This slide carries a hip pad along a crossbar. Datum: its inner end, at the bar's rear edge and mid-height; u outward, v forward, z up.

- It runs 43 mm between two blocks 147 mm apart, and is itself the stop.
- Two 12 mm rods at v = 15, z = ±27. Flanged bushes run on them: 15 mm outside, 16 long, flange 18 × 1.5.
- A Tr12x3 screw at v = 15, z = 0. Its nut, 20 mm across and 22 long, must neither turn nor leave.
- The pad's plate lies at v = -11.5, with M4 threads at u = 10 and 36, z = ±13.
- A sheet cover takes one M4 screw in the outer end, at v = -6.5, z = 21. The left-hand slide is the same piece upside down.
- Inside the bar: 83.9 mm high, free to v = 38.9.
- Load: 100 N along u, up to 180 mm behind the rods.
- 200 a year.

The stops fix the length: 147 - 43 = 104 mm. Within it the bushes go as far apart as they can, one at each end for each rod, with centres about 88 mm apart. The pad's 100 × 0.18 = 18 N m then loads each end with only 205 N.

It is milled from 6061 aluminium, 80 mm high and 40.5 deep, and each pair of bush seats is reamed in line. Recesses 1.6 mm deep take the flanges, so the block's own ends meet the stops.

The nut sits in a flat-bottomed bore in the outer end, locked by an M4 set screw from the front. Four M4 holes run right through to the pad's plate. They pass between screw and rods, with about 4 mm left to the bores on either side.

The outer end has cover threads at z = 21 and -21, so the piece works either way up. A 32 × 72 mm window takes out over a quarter of the block and leaves two 4 mm strips.

The model, in FreeCAD:

```python
"""Carriage."""

import FreeCAD as App
import Part
from FreeCAD import Vector

X = Vector(1, 0, 0)
MINUS_X = Vector(-1, 0, 0)
MINUS_Y = Vector(0, -1, 0)
PITCH = {3: 0.5, 4: 0.7, 5: 0.8, 6: 1, 8: 1.25, 12: 1.5, 14: 1, 19: 1}  # fine from M12 on
TAP_DRILL = {3: 2.5, 4: 3.3, 5: 4.2, 6: 5, 8: 6.8, 14: 13}
CLEARANCE = {3: 3.4, 4: 4.5, 5: 5.5, 6: 6.6, 8: 9, 12: 12.2, 19: 19.3}
DRILL_POINT = 0.3  # point length over diameter
LEAD_IN = 0.4  # the chamfer at the mouth of each seat


def turned(profile, at, along):
    """The (radius, depth) profile revolved about the line from at along a direction."""
    points = [Vector(r, 0, depth) for r, depth in profile]
    face = Part.Face(Part.makePolygon(points + points[:1]))
    solid = face.revolve(Vector(0, 0, 0), Vector(0, 0, 1), 360)
    solid.Placement = App.Placement(at, App.Rotation(Vector(0, 0, 1), along))
    return solid


def tapped(at, along, size, length):
    r = TAP_DRILL[size] / 2
    depth = length + 3 * PITCH[size]
    return turned([(0, 0), (size / 2, 0), (size / 2, length), (r, length), (r, depth), (0, depth + DRILL_POINT * 2 * r)], at, along)


def tapped_through(at, along, size, wall):
    return tapped(at, along, size, wall + 2.5 * PITCH[size])


def clear(at, along, size, wall):
    return Part.makeCylinder(CLEARANCE[size] / 2, wall + 1, at, along)


def bored(at, along, d, depth):
    """A seat with a flat floor."""
    r = d / 2
    return turned([(0, 0), (r + LEAD_IN, 0), (r, LEAD_IN), (r, depth), (0, depth)], at, along)


def counterbore(at, along, d, depth):
    return Part.makeCylinder(d / 2, depth, at, along)


BAR_END = 237
INNER_BLOCK, END_BLOCK = (54, 70), (217, BAR_END)  # the two stops, from and to along the crossbar, measured from its middle
SLIDE_V = 15
GUIDE_Z = 27
PAD_TRAVEL = 43
CARRIAGE_L, CARRIAGE_H, CARRIAGE_V, CARRIAGE_WINDOW = END_BLOCK[0] - INNER_BLOCK[1] - PAD_TRAVEL, 80, (-11.5, 29), (46, 78, 72)
PAD_SCREW_D = 12
PAD_NUT = (20, 22)
FLANGED_BUSH = (12, 15, 16, 18, 1.5)  # bore, outside, length, and the flange's diameter and thickness
BACKER_SCREWS = [(u, z) for u in (10, 36) for z in (-13, 13)]  # from the carriage's inner end
BRACKET_SCREW = (-6.5, 21)

GUIDES = [(SLIDE_V, z) for z in (-GUIDE_Z, GUIDE_Z)]
FLANGE_SEAT = (FLANGED_BUSH[3] + 0.5, FLANGED_BUSH[4] + 0.1)
CARRIAGE_ENDS = [(0, X), (CARRIAGE_L, MINUS_X)]
CARRIAGE_FLANGE_SEATS = [counterbore(Vector(u, v, z), inward, *FLANGE_SEAT) for u, inward in CARRIAGE_ENDS for v, z in GUIDES]
# the bush seats run out into the window
CARRIAGE_BUSH_SEATS = [bored(Vector(u + inward.x * FLANGE_SEAT[1], v, z), inward, FLANGED_BUSH[1], CARRIAGE_L / 2 - FLANGE_SEAT[1]) for u, inward in CARRIAGE_ENDS for v, z in GUIDES]
CARRIAGE_NUT_SEAT = bored(Vector(CARRIAGE_L, SLIDE_V, 0), MINUS_X, *PAD_NUT)
CARRIAGE_SCREW_WAY = Part.makeCylinder((PAD_SCREW_D + 1) / 2, CARRIAGE_L + 1, Vector(CARRIAGE_L, SLIDE_V, 0), MINUS_X)
CARRIAGE_NUT_LOCK = tapped_through(Vector(CARRIAGE_L - PAD_NUT[1] / 2, CARRIAGE_V[1], 0), MINUS_Y, 4, CARRIAGE_V[1] - SLIDE_V - PAD_NUT[0] / 2)
CARRIAGE_BACKER_HOLES = [clear(Vector(u, CARRIAGE_V[1], z), MINUS_Y, 4, CARRIAGE_V[1] - CARRIAGE_V[0]) for u, z in BACKER_SCREWS]
CARRIAGE_HEAD_SEATS = [counterbore(Vector(u, CARRIAGE_V[1], z), MINUS_Y, 8, 1.5) for u, z in BACKER_SCREWS]
CARRIAGE_BRACKET_THREADS = [tapped(Vector(CARRIAGE_L, BRACKET_SCREW[0], z), MINUS_X, 4, 8) for z in (-BRACKET_SCREW[1], BRACKET_SCREW[1])]

start, end, height = CARRIAGE_WINDOW
part = Part.makeBox(CARRIAGE_L, CARRIAGE_V[1] - CARRIAGE_V[0], CARRIAGE_H, Vector(0, CARRIAGE_V[0], -CARRIAGE_H / 2))
window = Part.makeBox(end - start, 2 * CARRIAGE_H, height, Vector(start, -CARRIAGE_H, -height / 2))
window = window.makeFillet(8, [e for e in window.Edges if e.BoundBox.YLength > CARRIAGE_H])
part = part.cut(window)
for hole in [*CARRIAGE_FLANGE_SEATS, *CARRIAGE_BUSH_SEATS, CARRIAGE_NUT_SEAT, CARRIAGE_SCREW_WAY, CARRIAGE_NUT_LOCK, *CARRIAGE_BACKER_HOLES, *CARRIAGE_HEAD_SEATS, *CARRIAGE_BRACKET_THREADS]:
    part = part.cut(hole)

result = part.removeSplitter()
Part.show(result)
```
